A gripper's cam needs a cover that the user can take off for greasing, 1,500 a year, in dry rooms and with no load but stray knocks. It lies flush in a round recess 27.4 mm across and 1.5 deep, on three countersunk M2 screws at radius 10.5, midway between three jaws 120° apart; the jaws stand up through it, 8 mm wide, from radius 8 outwards when closed, and move out by 4.2 mm, while the cam beneath rises to 0.5 mm below the recess floor.

The cover must be flush above and clear of the cam below, so it is a flat plate as thick as the recess is deep, 1.5 mm. Stainless steel 304 needs no paint and withstands repeated removal.

The disc is 27 mm across, with 0.2 mm of room all round. Three notches, 9 mm wide and starting at radius 7.5, leave 0.5 mm beside and behind each closed jaw. They run out through the rim, since the jaws only move outwards from there.

The countersinks are 4.4 mm across and 1 mm deep, which leaves 0.5 mm of straight hole beneath. They keep about 3 mm of metal to the nearest notch and 0.8 mm to the rim.

Laser cutting gives this outline from sheet with no tool to pay for, which suits 1,500 a year. Countersinking follows.

The part in build123d (millimetres):

```python
"""Centre plate."""

import math
from build123d import *

JAW_COUNT, FIRST_JAW = 3, -90
JAW_PITCH = 360 / JAW_COUNT
JAW_ANGLES = [FIRST_JAW + k * JAW_PITCH for k in range(JAW_COUNT)]
BOLT_ANGLES = [a + JAW_PITCH / 2 for a in JAW_ANGLES]
JAW_R = 8
JAW_W = 8
PLATE_D = 27
NOTCH_PLAY = 0.5
NOTCH_CORNER = 0.3
PLATE_T = 1.5
SCREW_R = 10.5
SINK_D = 4.4
SCREW_HOLE_D = 2.4


def polar(radius, angle, z=None):
    x, y = radius * math.cos(math.radians(angle)), radius * math.sin(math.radians(angle))
    return (x, y) if z is None else (x, y, z)


def plate_outline():
    """A disc with a notch for each jaw."""
    with BuildSketch() as outline:
        Circle(PLATE_D / 2)
        with PolarLocations(JAW_R - NOTCH_PLAY, JAW_COUNT, FIRST_JAW):
            RectangleRounded(PLATE_D, JAW_W + 2 * NOTCH_PLAY, NOTCH_CORNER, align=(Align.MIN, Align.CENTER), mode=Mode.SUBTRACT)
    return outline.sketch


with BuildPart() as plate:
    extrude(plate_outline(), PLATE_T)
    with Locations(*[polar(SCREW_R, a, PLATE_T) for a in BOLT_ANGLES]):
        CounterSinkHole(SCREW_HOLE_D / 2, SINK_D / 2, counter_sink_angle=90)

result = plate.part
```
